- Carries the two steered front wheels of a tow tractor, one on each side of a welded fork. It doesn't turn; the wheels do.
- All distances are from its middle, the same both ways.
- Fork: two 15 mm steel plates, inner faces at 45, each with a 32 mm hole.
- Wheel bearings: two per side, 25 bore, 15 wide, with a sleeve between. The set sits from 90 to 155.
- A self-locking nut, M25 x 1.5 and 10.5 high, clamps each set from outside.
- A grease cap leaves room out to 174.
- Load: 4.5 kN per wheel at 125, doubled over yard joints. In a bend 1.1 kN sideways comes on top, at the tyre's foot, 150 below the axle.
- Road water and dirt.
- One per tractor, 100 a year.

One bar through both fork plates keeps the wheels in line, which two separate stubs welded on wouldn't.

It is turned from 40 mm bright S355 bar. The full diameter stays between the plates, and its shoulders at 45 set their spacing. Outside them it steps to 31.9, which slips into the 32 mm holes for welding and runs on to 90, where it backs the first bearing.

The tightest section is the 25 mm seat at that step: in a bend, 4.5 kN × 35 mm + 1.1 kN × 150 mm = 323 N m over 1,534 mm³ gives 210 MPa, or 313 if a joint doubles the wheel's load there. S355 yields at 345, so it holds with little to spare, and the step's fatigue life is to be tested. If the step's inner corner at 90 were sharp, a crack would start there, so it has a 0.8 mm radius, which clears the bearing's own 1 mm corner.

The seat is 24.99, so the bearings push on by hand and the nut clamps them. A 22.5 mm relief before the thread lets the tool run out and the nut pull fully home. The ends stop at 170, 4 mm inside the cap. Seats and threads are masked for painting.

The part in build123d (millimetres):

```python
"""Stub axle."""

from build123d import *

CHEEK_X = 60
CHEEK_T = 15
WELD_PLAY = 0.1
HUB_X = 90
HUB_L = 65
STUB_BAR, STUB_D, STUB_SEAT, STUB_RELIEF, STUB_END, BEARING_6205 = 40, 32, 24.99, (22.5, HUB_X + HUB_L - 3.5, HUB_X + HUB_L), 170, (25, 52, 15)
STUB_FILLET = 0.8  # at the seat's inner end; it clears the bearing's own 1 mm corner


def outline(*corners):
    """A face through corners (u, v), or (u, v, radius) where they are round."""
    with BuildSketch() as sketch:
        Polygon(*[corner[:2] for corner in corners], align=None)
        for u, v, radius in (corner for corner in corners if len(corner) == 3):
            fillet(sketch.vertices().sort_by_distance((u, v, 0))[0], radius)
    return sketch.sketch


def turned(*profile, mode=Mode.ADD, axis=Axis.Z):
    """Revolves corners (radius, z) about z."""
    revolve(Plane.XZ * outline(*profile), axis, mode=mode)


(relief, z0, z1), thread_r = STUB_RELIEF, BEARING_6205[0] / 2
shoulder, r = CHEEK_X - CHEEK_T, (STUB_D - WELD_PLAY) / 2
half = [(STUB_BAR / 2, shoulder), (r, shoulder), (r, HUB_X - 0.5), (r - 0.5, HUB_X), (STUB_SEAT / 2, HUB_X, STUB_FILLET), (STUB_SEAT / 2, z0),
        (relief / 2, z0), (relief / 2, z1), (thread_r, z1), (thread_r, STUB_END - 1.5), (thread_r - 1.5, STUB_END), (0, STUB_END)]
with BuildPart() as axle:
    turned(*[(r, -z, *fillet_r) for r, z, *fillet_r in half[::-1]], *half)

result = axle.part
```
